- Job: take heat out of a coolant loop and pass it to a Peltier module.
- The module is 40 × 40 mm, 12 V and 3 A, and lies under the middle of the part. Below it is a heat sink with M3 threads on a 50 mm square about the same middle.
- Coolant: glycol and water at 0.3 bar, through two M6 hose barbs for 5 mm bore.
- From that middle, a circuit board begins 48 mm away toward −y. No hose joint may face it.
- A temperature probe, 2.4 mm thick and 11 mm long, is glued in from above and should read the middle.
- Yearly need: 300.

I put both hose joints on the +y side, away from the circuit board, so the coolant has to turn round inside the part. A brazed channel plate would do that, but at 300 a year three drilled holes are simpler. I mill a 60 × 60 × 14 mm block of 6061 and anodise it.

Two 5 mm passages enter from the +y side at x = ±16 and run 49 mm deep, over nearly all of the module's length. A third, drilled from the +x side at y = −16, joins them, and an M6 plug closes its mouth. All three lie at mid-thickness, which leaves 4 mm of metal above and below the M6 threads.

Four 3.4 mm holes on the 50 mm square clamp the plate and module to the sink. They clear passages and ports by over 4 mm. The probe's hole, 2.5 mm wide and 12 mm deep, goes down in the centre between the passages.

CAD program (OpenSCAD, mm):

```openscad
// Cold plate. The coolant turns round inside it, so that both ports face away from the cooler board.

$fn = 96;
eps = 0.01;

PASSAGE_X = 16;
COLD_SIDE = 60;
COLD_T = 14;
COLD_HOLES = 50;
COLD_TURN_Y = -16;

PITCH_M6 = 1;
CLEAR_M3 = 3.4;
DRILL_POINT = 140;
JIG_POINT = 118;

// A hole that runs down the z axis; a blind one may end in the drill's point.
module drill(d, depth, point = false, angle = DRILL_POINT) {
    tip = point ? d / 2 / tan(angle / 2) : 0;
    rotate_extrude()
        polygon([[0, eps], [d / 2, eps], [d / 2, -depth], [0, -depth - tip]]);
}

// Drilled passage with an M6 port at the mouth.
module coolant_passage(long) {
    drill(6 - PITCH_M6, long, point = true, angle = JIG_POINT);
    drill(6, 8);
}

module blank() {
    linear_extrude(COLD_T)
        difference() {
            offset(r = 3)
                square(COLD_SIDE - 2 * 3, center = true);
            for (i = [-1, 1], j = [-1, 1])
                translate([i * COLD_HOLES / 2, j * COLD_HOLES / 2])
                    circle(d = CLEAR_M3);
        }
}

difference() {
    blank();

    for (way = [-1, 1])
        translate([way * PASSAGE_X, COLD_SIDE / 2, COLD_T / 2])
            rotate([-90, 0, 0])
                coolant_passage(COLD_SIDE / 2 - COLD_TURN_Y + 3);

    translate([COLD_SIDE / 2, COLD_TURN_Y, COLD_T / 2])
        rotate([0, 90, 0])
            coolant_passage(COLD_SIDE / 2 + PASSAGE_X + 3);

    translate([0, 0, COLD_T])
        drill(2.5, 12, point = true);
}
```
